This plate carries the heavy equipment low in an underwater vehicle for sea work and spans the 380 mm between two upright side plates, whose M5 screws enter 7.5 mm above its underside at y = -190, 0 and 194 (x from the middle, y rearward). Standing on it are a battery hull with M5 threads at x = ±34, y = -74 and 52, a gripper clamp with two at x = -65, y = -151 and -131, and a sonar with four at x = ±30, y = -190 and -158, while trim weights hang on M5 screws at x = ±86 and ±157, y = -201 and 196. Four vertical jets, 76 mm across, pass at x = ±140, y = ±107, a screwdriver reaches up at x = ±82, y = -45 and 150, cable clips need screws at (±96, 48), (±172.5, -43) and (70.5, -95), and lifting shocks add up to 190 N; 40 a year.

The deck has to tie the side plates together, carry 190 N and let four jets through. I rout it from 15 mm PP copolymer, which doesn't corrode and is lighter than water.

The thickness suits the edge screws: threaded inserts in 7.2 mm holes leave 3.9 mm above and below. The trim weights get the same inserts, and the battery hull, clamp and sonar are screwed from below through 5.5 mm holes.

Four openings, 94 and 96 mm wide, just clear the jets, and 11 mm holes pass the screwdriver. A window in the middle and a 10 mm deep relief in the underside save mass in air. The relief goes round the battery hull's screws, so they clamp full thickness.

With all 190 N at mid-span the moment is 190 x 380/4 = 18 N m. Across the middle 89 mm of full thickness remains, which gives 18,000/(89 x 15²/6) = 5.4 MPa, low for PP.

CAD program (FreeCAD, mm):

```python
"""Lower deck."""

from math import radians, sin, tan

import FreeCAD as App
import Part
from FreeCAD import Vector

SHEET = 15  # side plates, decks and beams
INSIDE = 190  # from the middle to each side plate
LOWER_SCREWS_Y = (-190, 0, 194)
INSERT_PILOT = (7.2, 18)
LOWER_OUTLINE = [(76, -203, 14), (88, -224, 14), (INSIDE, -224, 0), (INSIDE, 218, 0), (74, 218, 14), (58, 180, 20)]  # right half
LOWER_OPENINGS = [[(82, -179, 50), (178, -179, 12), (178, -52, 12), (82, -58, 50)], [(84, 55, 50), (178, 52, 12), (178, 170, 12), (84, 166, 50)]]
DECK_WINDOW, RELIEF_H = [(48, -60, 12), (48, 38, 12)], 10  # under the battery hull
DECK_RELIEF = [(50, -128, 8), (50, -88, 8), (20, -88, 8), (20, -60, 8), (58, -60, 8), (58, -34, 8), (168, -34, 8), (168, 38, 8), (20, 38, 8), (20, 66, 8), (66, 66, 8), (66, 166, 20)]  # in the underside; its air leaves by the window
BALLAST_X, BALLAST_Y = (86, 157), (-201, 196)
BALLAST_HOLES = [(s * x, y) for s in (-1, 1) for x in BALLAST_X for y in BALLAST_Y]
DRIVER_HOLE = 11  # in the lower deck, under each of the float's screws
CLIPS = {"Bundle clip": (20, 12, 1.4, 5.3, 18), "Lead clip": (7, 10, 1.2, 4.4, 11.5), "Small clip": (5, 10, 1.2, 4.4, 10.5)}
CLIP_PILOT = 3.3
KNOT_CLIP = ("Bundle clip", 78, 48, 1)
LAMP_CLIP = ("Small clip", 183, -43, -1)
SONAR_CLIP = ("Small clip", 60, -95, 1)
FLOAT_SCREWS = [(x, y) for x in (-82, 82) for y in (-45, 150)]
POWER_CLAMPS_Y = (-74, 52)
CRADLE_SCREW_X = 34
GRIP_X = -102
HOLDER_Y = -141
HOLDER_SCREW_X = 37
HOLDER_PITCH = 20
SONAR_Y = -270
SONAR_SCREWS = [(x, y) for x in (-30, 30) for y in (80, 112)]
CLEAR = {2: 2.4, 2.5: 2.9, 3: 3.4, 4: 4.5, 5: 5.5, 6: 6.6, 8: 9}
X = Vector(1, 0, 0)


def outline(corners):
    """A face through corners (u, v, radius)."""
    points, runs = [Vector(c[0], c[1], 0) for c in corners], []
    for k, corner in enumerate(corners):
        here, r = points[k], corner[2]
        a, b = (points[k - 1] - here).normalize(), (points[(k + 1) % len(points)] - here).normalize()
        half = a.getAngle(b) / 2
        runs.append([here + a * (r / tan(half)), here + (a + b).normalize() * (r / sin(half) - r), here + b * (r / tan(half))] if r else [here])
    edges = []
    for k, run in enumerate(runs):
        if (runs[k - 1][-1] - run[0]).Length > 1e-6:
            edges.append(Part.LineSegment(runs[k - 1][-1], run[0]).toShape())
        if len(run) == 3:
            edges.append(Part.Arc(*run).toShape())
    return Part.Face(Part.Wire(edges))


def both_sides(half):
    return [*half, *((-c[0], *c[1:]) for c in reversed(half))]


def drill_hole(place, way, d, depth):
    """A blind hole with the drill's point, as a solid to subtract."""
    point = Part.makeCone(d / 2, 0, d / 2 / tan(radians(59)), place + way * depth, way)
    return Part.makeCylinder(d / 2, depth, place, way).fuse(point)


def bore(shape, places, d, depth):
    return shape.cut([Part.makeCylinder(d / 2, depth, Vector(x, y, 0)) for x, y in places])


def drilled(shape, places, d, depth):
    return shape.cut([drill_hole(place, way, d, depth) for place, way in places])


def edge_holes(ys, sides=(1,)):
    """Places on the side edges, each with its way into the deck."""
    return [(Vector(s * INSIDE, y, SHEET / 2), X * -s) for s in sides for y in ys]


CRADLE_SCREWS = [(s * CRADLE_SCREW_X, y) for y in POWER_CLAMPS_Y for s in (-1, 1)]
HOLDER_SCREWS = [(GRIP_X + HOLDER_SCREW_X, HOLDER_Y + s * HOLDER_PITCH / 2) for s in (-1, 1)]
SONAR_DECK_SCREWS = [(x, SONAR_Y + y) for x, y in SONAR_SCREWS]
LOWER_CLEAR_HOLES = CRADLE_SCREWS + HOLDER_SCREWS + SONAR_DECK_SCREWS
LOWER_CLIPS = [*((s, clip) for s in (-1, 1) for clip in (KNOT_CLIP, LAMP_CLIP)), (1, SONAR_CLIP)]


def clip_hole(side, clip):
    kind, x, y, way = clip
    return side * (x + way * CLIPS[kind][4]), y


LOWER_CLIP_HOLES = [clip_hole(*c) for c in LOWER_CLIPS]

up = Vector(0, 0, SHEET)
deck = outline(both_sides(LOWER_OUTLINE)).extrude(up)
for opening in LOWER_OPENINGS:
    for s in (-1, 1):
        deck = deck.cut(outline([(s * x, y, r) for x, y, r in opening]).extrude(up))
deck = deck.cut(outline(both_sides(DECK_WINDOW)).extrude(up))
deck = deck.cut(outline(both_sides(DECK_RELIEF)).extrude(Vector(0, 0, RELIEF_H)))
deck = bore(deck, LOWER_CLEAR_HOLES, CLEAR[5], SHEET)
deck = bore(deck, FLOAT_SCREWS, DRIVER_HOLE, SHEET)
deck = bore(deck, BALLAST_HOLES, INSERT_PILOT[0], SHEET)
deck = bore(deck, LOWER_CLIP_HOLES, CLIP_PILOT, SHEET)
deck = drilled(deck, edge_holes(LOWER_SCREWS_Y, (-1, 1)), *INSERT_PILOT)

result = deck.removeSplitter()
Part.show(result)
```
